Design the shaft that centres a flooded motor's rotor in two bearings and holds it in against 23.5 N of forward thrust. From the motor's rear face, the 4 mm bearing bores lie at 1.7 to 5.7 and 27 to 31 mm. A 0.5 mm thrust washer with a 4.1 mm bore lies against the rear bearing's rear face, and another against the front bearing's front face. The rotor's cap, with a 4.5 mm bore, sits from 31.5 to 38 mm and drives the propeller itself, so no torque passes through the shaft. Ahead of 38 mm, an adapter with a 6 mm bore, 5.5 mm deep, must be centred. At the rear, a collar with a 3 mm bore runs from -4.3 to 1.2 mm; its M3 locking screw bears at -1.9 mm, and its last 1.2 mm is opened to 4.2 mm. The rotor must draw out forwards through the bearings. It runs in salt water, and 1,500 are made a year.

Constant wetting calls for stainless, here 316, turned from cold-drawn bar, ground and passivated.

Diameters step up from rear to front, so the shaft enters and leaves everything from one side. The 2.98 mm tail takes the collar, and a cone at 30 degrees to the axis leads the bearings on to the 3.99 mm journal, which slides in their bores. A 4.52 mm length presses into the cap with 0.02 mm of interference.

The press does not have to carry thrust. A 5.96 mm head stops against the cap's front face, pulls the shaft with it, and centres the adapter over 5 mm with 0.04 mm of play.

On the tail, a flat 1.1 mm from the axis and 3.4 mm long receives the locking screw. If the screw slips, the flat's end stops it. The section left there carries 23.5 N at under 4 MPa.

The model, in CadQuery:

```python
"""Motor shaft, built forwards along z from its rear end, which lies 4.3 mm behind the motor's rear face.

Names that end in _AT are stations from the motor's rear face.
"""

from math import radians, tan
import cadquery as cq

MOTOR_L = 38
EDGE, LEAD_IN = 0.2, 0.3
BEARING_BORE = 4
BEARING_W = 4
SHAFT_D = BEARING_BORE - 0.01  # g6, so that the rotor can be drawn out
FRONT_BEARING_AT = 27
TUBE_END_AT = FRONT_BEARING_AT + BEARING_W
WASHER_T = 0.5
CAP_WEB_AT = TUBE_END_AT + WASHER_T
CAP_BORE = 4.5
COLLAR_BORE = 3
COLLAR_AT = -4.3
COLLAR_SCREW_AT = -1.9
TAIL_D, TAIL_L, FLAT_R, FLAT_W = COLLAR_BORE - 0.02, 4.5, 1.1, 3.4  # the shaft's rear end
CONE_ANGLE = 30  # leads bearings and washers from the tail on to the journal
PRESS_D, PILOT_BORE, PILOT_L = CAP_BORE + 0.02, 6, 5  # the shaft's head stops on the cap, and centres the adapter
PILOT_D, SHAFT_L = PILOT_BORE - 0.04, MOTOR_L + PILOT_L - COLLAR_AT


def turned(profile):
    """Revolves a half section, given as (radius, z), about z."""
    return cq.Workplane("XZ").polyline(profile).close().revolve(360, (0, 0, 0), (0, 1, 0))


FLAT_Z, PRESS_Z, HEAD_Z = COLLAR_SCREW_AT - COLLAR_AT, CAP_WEB_AT + EDGE - COLLAR_AT, MOTOR_L - COLLAR_AT
CONE_L = (SHAFT_D - TAIL_D) / 2 / tan(radians(CONE_ANGLE))
SHAFT_OUTSIDE = [(TAIL_D / 2 - EDGE, 0), (TAIL_D / 2, EDGE), (TAIL_D / 2, TAIL_L), (SHAFT_D / 2, TAIL_L + CONE_L), (SHAFT_D / 2, PRESS_Z), (PRESS_D / 2, PRESS_Z + 2 * LEAD_IN),
                 (PRESS_D / 2, HEAD_Z), (PILOT_D / 2, HEAD_Z), (PILOT_D / 2, SHAFT_L - 2 * LEAD_IN), (PILOT_D / 2 - LEAD_IN, SHAFT_L)]

flat = cq.Workplane("XY", origin=(FLAT_R, 0, FLAT_Z)).box(SHAFT_D, SHAFT_D, FLAT_W, centered=(False, True, True))
shaft = turned([(0, 0), *SHAFT_OUTSIDE, (0, SHAFT_L)]).cut(flat)

result = shaft
```
